Design the shaft that drives the flange gear train in a robot's wrist, running in oil at up to 4,000 rpm. Rated torque is 1.45 N m, with 330 N of thrust from the teeth. Measure along the shaft from the ring gear's axis, in mm.

The ring has 25 teeth between radii 28 and 38, its axis 14.5 to one side of the shaft's, its pitch plane 9 away. A larger ring gear turns round it on the same axis, and the shaft passes over its teeth: they lie between radii 43 and 55, with their tips in a plane 7.7 from the shaft's axis. The pinion is right-handed with three starts, axial pitch 6. Needles (22 × 30 × 16, no inner ring) sit at 62 to 78. Two taper roller cones, bore 15, fill 190.75 to 212.75, followed by a 1.5 support ring and an M15 × 1 lock nut, 5 wide. A spur wheel, bore 11, sits at 222 to 234 with a 4 mm key and an M4 end screw. The case is bored 24 ahead of the needles and 31 behind them. 2,000 a year.

With a 9 mm pitch radius the tooth roots are only 14.6 mm across. A separate pinion on an 11 mm shaft would keep 1.8 mm of wall, less a keyway, so teeth and shaft are one piece, 212.5 mm long.

It is turned from 16MnCr5. Teeth and needle track are case-hardened, because the needles run straight on the steel, and the seats are ground. The teeth are lapped with their ring.

The teeth end 36.5 mm from the ring's axis. Behind them I turn a neck of 14.4 mm, just under the roots, so that the thread cutter runs out freely. The neck goes on to 59 mm, because it also has to pass over the larger ring's teeth. It clears their tips by only 0.5 mm, so it can be made neither thicker nor much shorter. Radii of 3 mm at both ends keep the stress down where the overhung pinion bends the shaft. Then comes the 22 mm needle track and a 23 mm body.

A 20 mm collar passes the thrust to the cones, which the nut clamps against it. The tail steps down to 11 mm with its keyway and M4 thread.

The model, in build123d:

```python
"""J6 pinion shaft."""

import math
from collections import namedtuple
from build123d import *

FORE_LONG = 835
FRONT, BACK, LEFT, RIGHT, UP, DOWN = (Vector(v) for v in ((1, 0, 0), (-1, 0, 0), (0, 1, 0), (0, -1, 0), (0, 0, 1), (0, 0, -1)))


def spot(at, axis):
    """The plane through a point, with its Z along the axis."""
    axis = Vector(axis).normalized()
    across = LEFT if abs(axis.X) > 0.9 else FRONT
    return Plane(Vector(at), across - axis * across.dot(axis), axis)


def on(axis, level, points):
    """Points on a face that is square to the axis: (y, z) across X, (x, z) across Y, (x, y) across Z."""
    k = [abs(c) for c in axis].index(1)
    return [Vector(*p[:k], level, *p[k:2]) for p in points]


def oblong(u0, v0, u1, v1, r=0):
    """An outline is a list of corners (u, v, radius)."""
    return [(u0, v0, r), (u1, v0, r), (u1, v1, r), (u0, v1, r)]


PITCH = {3: 0.5, 4: 0.7, 5: 0.8, 6: 1, 8: 1.25, 10: 1.5, 12: 1.75, 16: 2, 20: 1.5}
LEAD_IN = 0.5
Motor = namedtuple("Motor", "square flange stator brake encoder pilot spigot bolts screw shaft length collar key end_screw plug exit")
ROLL_MOTOR = Motor(60, 7, 80, 30, 24, 50, 3, 70, 5, 11, 29.5, 18, 4, 4, 22, FRONT)  # J4, 0.5 kW
WRIST_MOTOR = ROLL_MOTOR._replace(exit=DOWN)  # J5 and J6
Hypoid = namedtuple("Hypoid", "teeth starts pitch offset inner outer tip thread shank bearing convex concave")
J6_GEARS = Hypoid(25, 3, 6, -14.5, 28, 38, 21, 15.5, 59, 62, (21, 0.02), (29, 0.06))
PINION_PITCH_R, ADDENDUM, DEDENDUM, FLANK, NECK_D, NECK_FILLET, PINION_BAR = 9, 1.3, 1.7, 30, 14.4, 3, 23
SHIM = 0.5
Bearing = namedtuple("Bearing", "bore outside wide")
B30202 = Bearing(15, 35, 11.75)
NK2216 = Bearing(22, 30, 16)
LOCK_NUT = Bearing(15, 25, 5)
CONE_WIDE = 11
CHAMBER = 26
WHEEL_IN = 6
CONES_IN = CHAMBER + SHIM + B30202.wide - CONE_WIDE
CASE_START = 595
FEATURES = []  # what has been cut into the piece that is being built; its programs are written from this list


def note(kind, **sizes):
    FEATURES.append({"kind": kind, **sizes})


def corners(outline, inset=0):
    """Each corner of an outline, moved inward, as the start, middle and end of its arc."""
    points = [Vector(p[0], p[1]) for p in outline]
    hand = math.copysign(1, sum(a.cross(b).Z for a, b in zip(points, points[1:] + points[:1])))
    arcs = []
    for k, p in enumerate(points):
        a, b = (p - points[k - 1]).normalized(), (points[(k + 1) % len(points)] - p).normalized()
        turn = math.atan2(a.cross(b).Z, a.dot(b)) * hand
        inward = UP.cross(a + b).normalized() * hand
        p += inward * (inset / math.cos(turn / 2))
        r = max(outline[k][2] - math.copysign(1, turn) * inset, 1) if outline[k][2] else 0
        reach, sag = r * abs(math.tan(turn / 2)), math.copysign(r / math.cos(turn / 2) - r, turn)
        arcs.append([tuple(q)[:2] for q in (p - a * reach, p + inward * sag, p + b * reach)])
    return arcs


def sketch(axis, level, outline, inset=0):
    arcs = [on(axis, level, arc) for arc in corners(outline, inset)]
    edges = []
    for arc, following in zip(arcs, arcs[1:] + arcs[:1]):
        if (arc[0] - arc[2]).length > 1e-6:
            edges.append(Edge.make_three_point_arc(*arc))
        if (arc[2] - following[0]).length > 1e-6:
            edges.append(Edge.make_line(arc[2], following[0]))
    return Face(Wire(edges))


def spun(at, axis, profile):
    """A body of revolution from corners (radius, height) or (radius, height, corner radius)."""
    return spot(at, axis) * Solid.revolve(sketch(LEFT, 0, [(*p, 0)[:3] for p in profile]), 360, Axis.Z)


def sink(points, axis, profile):
    """Cuts a round form into a face at each point. The axis points out of the face."""
    add([spun(p, axis, profile) for p in points], mode=Mode.SUBTRACT)


def drill(points, axis, d, depth):
    note("drill", points=points, axis=axis, d=d, depth=depth)
    sink(points, axis, [(0, 1), (d / 2, 1), (d / 2, -depth), (0, -depth - d / 2 * math.tan(math.radians(20)))])


def tap(points, axis, m, depth, pitch=None):
    pitch = pitch or PITCH[m]
    drill(points, axis, round(m - pitch, 1), depth + 2 * pitch)
    note("tap", points=points, axis=axis, d=m, depth=depth, pitch=pitch)
    sink(points, axis, oblong(0, -depth, m / 2, 1))


def pocket(floor, axis, depth):
    """A milled pocket over a sketch of its floor."""
    note("pocket", floor=floor, axis=axis, depth=depth)
    extrude(floor, depth, dir=axis, mode=Mode.SUBTRACT)


def stepped(start, steps, side):
    """The line (radius, z) of steps (diameter, to z[, chamfer at its end]), outside (1) or inside (-1), with every edge broken."""
    line = []
    for k, (d, end, *large) in enumerate(steps):
        before, after = (side * (d - steps[j][0]) / 2 if 0 <= j < len(steps) else math.inf for j in (k - 1, k + 1))
        a, b = min(LEAD_IN, before, (end - start) / 3), large[0] if large else min(LEAD_IN, after, (end - start) / 3)
        line += [(d / 2 - side * a, start), (d / 2, start + a)] if a > 0 else [(d / 2, start)]
        line += [(d / 2, end - b), (d / 2 - side * b, end)] if b > 0 else [(d / 2, end)]
        start = end
    return [p for p, q in zip(line, [(-1, 0), *line]) if math.dist(p, q) > 1e-6]


def turned(start, outside, inside=()):
    """A turned body on Z."""
    note("turned", start=start, outside=outside, inside=inside)
    hole = stepped(start, inside, -1) if inside else [(0, start), (0, outside[-1][1])]
    revolve(sketch(LEFT, 0, [(*p, 0) for p in stepped(start, outside, 1) + hole[::-1]]), Axis.Z)


def mesh_point(gears):
    """How far before the ring's axis the pinion meets the middle of the teeth."""
    return math.sqrt(((gears.inner + gears.outer) / 2) ** 2 - gears.offset ** 2)


def lead_angle(gears):
    return math.atan(gears.pitch * gears.starts / (math.tau * PINION_PITCH_R))


def pinion_thread(gears):
    """The pinion's teeth, on Z, with z = 0 abreast of the ring's axis and +X toward the ring. Left-handed for a positive offset."""
    lead, left = gears.pitch * gears.starts, gears.offset > 0
    first = -mesh_point(gears) + gears.pitch / 2 - 4 * gears.pitch
    slope = math.tan(math.radians(FLANK)) / math.cos(lead_angle(gears))
    root, top = (gears.pitch / 4 + r * slope for r in (-DEDENDUM, DEDENDUM))
    note("worm", gears=gears, left=left, groove=first, tip=2 * root, angle=2 * math.degrees(math.atan(slope)))
    low, high = PINION_PITCH_R - DEDENDUM, PINION_PITCH_R + DEDENDUM
    section = sketch(LEFT, 0, [(low, -root, 0), (high, -top, 0), (high, top, 0), (low, root, 0)])
    turn = Solid.sweep(section, Wire([Edge.make_helix(lead, lead, PINION_PITCH_R, lefthand=left)]), is_frenet=True)
    for k in range(-3, 7):
        z = first + k * gears.pitch
        if -gears.tip - gears.thread - lead - top < z < top - gears.tip:
            add(Pos(0, 0, z) * turn, mode=Mode.SUBTRACT)


ORIGIN, CENTRE = Vector(0, 0, 0), [(0, 0)]
gears = J6_GEARS
chamber = FORE_LONG - CASE_START

end, cones, neck = WHEEL_IN + 0.5 - chamber, CONES_IN - chamber, -gears.tip - gears.thread
collar = cones + 2 * CONE_WIDE
with BuildPart() as shaft:
    turned(end, [(WRIST_MOTOR.shaft, end + 11.5), (LOCK_NUT.bore, cones - 0.5), (13.5, cones + 1.5), (B30202.bore, collar), (20, collar + 4),
                 (PINION_BAR, -gears.bearing - NK2216.wide - 4), (NK2216.bore, neck - NECK_FILLET, 0.8), (2 * (PINION_PITCH_R + ADDENDUM), -gears.tip)])
    note("cove", d=NECK_D, low=-gears.shank, high=neck, radius=NECK_FILLET)
    sink([ORIGIN], UP, [(NECK_D / 2, -gears.shank, NECK_FILLET), (PINION_BAR, -gears.shank), (PINION_BAR, neck), (NECK_D / 2, neck, NECK_FILLET)])
    note("thread", d=LOCK_NUT.bore, pitch=1, low=end + 11.5, high=cones - 0.5, male=True, chucking=1)
    pinion_thread(gears)
    tap(on(DOWN, end, CENTRE), DOWN, 4, 9.5)
    pocket(sketch(FRONT, 3, oblong(-2, end + 1, 2, end + 11, 2)), FRONT, 2.5)

result = shaft.part
```
